A light canopy stands on two rear posts, and its roof beams run about 1 m forward from them. This part stiffens the corner between post and beam on each side.

- Post and beam meet at 90 degrees. Each has an M6 bolt 210 mm from the point where their centre lines cross.
- Both bolting faces lie in one upright plane, on the outside of the frame. One is the beam's side. The post's side lies 6.5 mm further in, so a spacer sleeve of 12 mm diameter and that length stands on it, round the bolt, and its end is the other face.
- A front prop normally helps to carry the roof. While the canopy is being raised it doesn't, and 10 kg then acts 0.6 m ahead of the posts, shared by two sides.
- People pass close by, so no sharp ends.
- Damp and spray. 60 a year.

With the prop away, each side carries 49 N at 0.6 m, or 29 N m. The brace acts 148 mm from the corner, so it is pressed with about 200 N. Being in compression, it has to resist buckling rather than yield.

A flat strip of 16 x 4 mm, 297 mm between its holes, buckles at π² × 193,000 × 85 / 297² = 1.8 kN, nine times the load. A tube would be stiffer, but would need flattened or welded ends.

Because both faces lie in one plane, the strip stays flat: laser-cut in one go, with no bends. The 6.6 mm holes leave 4.7 mm of metal on each side, and ends of 8 mm radius have no corners to catch on. Stainless 304 needs only passivating, and is simply bolted on.

CAD program (FreeCAD, mm):

```python
"""Knee brace. From the post's bolt at its origin along x to the beam's."""

import math

import FreeCAD as App
import Part
from FreeCAD import Vector


def cos(degrees):
    return math.cos(math.radians(degrees))


CLEAR = {3: 3.4, 4: 4.5, 5: 5.5, 6: 6.6, 8: 9, 10: 11, 12: 13}
PLATE_T = 4
KNEE_BRACE = 210
BRACE_W = 16


def holes(shape, d, *centres):
    """Round holes through the plate."""
    return shape.cut([Part.makeCylinder(d / 2, PLATE_T + 2, Vector(x, y, -1)) for x, y in centres])


length = KNEE_BRACE / cos(45)
r = BRACE_W / 2
outline = Part.Wire([
    Part.LineSegment(Vector(0, -r, 0), Vector(length, -r, 0)).toShape(),
    Part.Arc(Vector(length, -r, 0), Vector(length + r, 0, 0), Vector(length, r, 0)).toShape(),
    Part.LineSegment(Vector(length, r, 0), Vector(0, r, 0)).toShape(),
    Part.Arc(Vector(0, r, 0), Vector(-r, 0, 0), Vector(0, -r, 0)).toShape(),
])
brace = Part.Face(outline).extrude(Vector(0, 0, PLATE_T))
brace = holes(brace, CLEAR[6], (0, 0), (length, 0))

result = brace
Part.show(result)
```
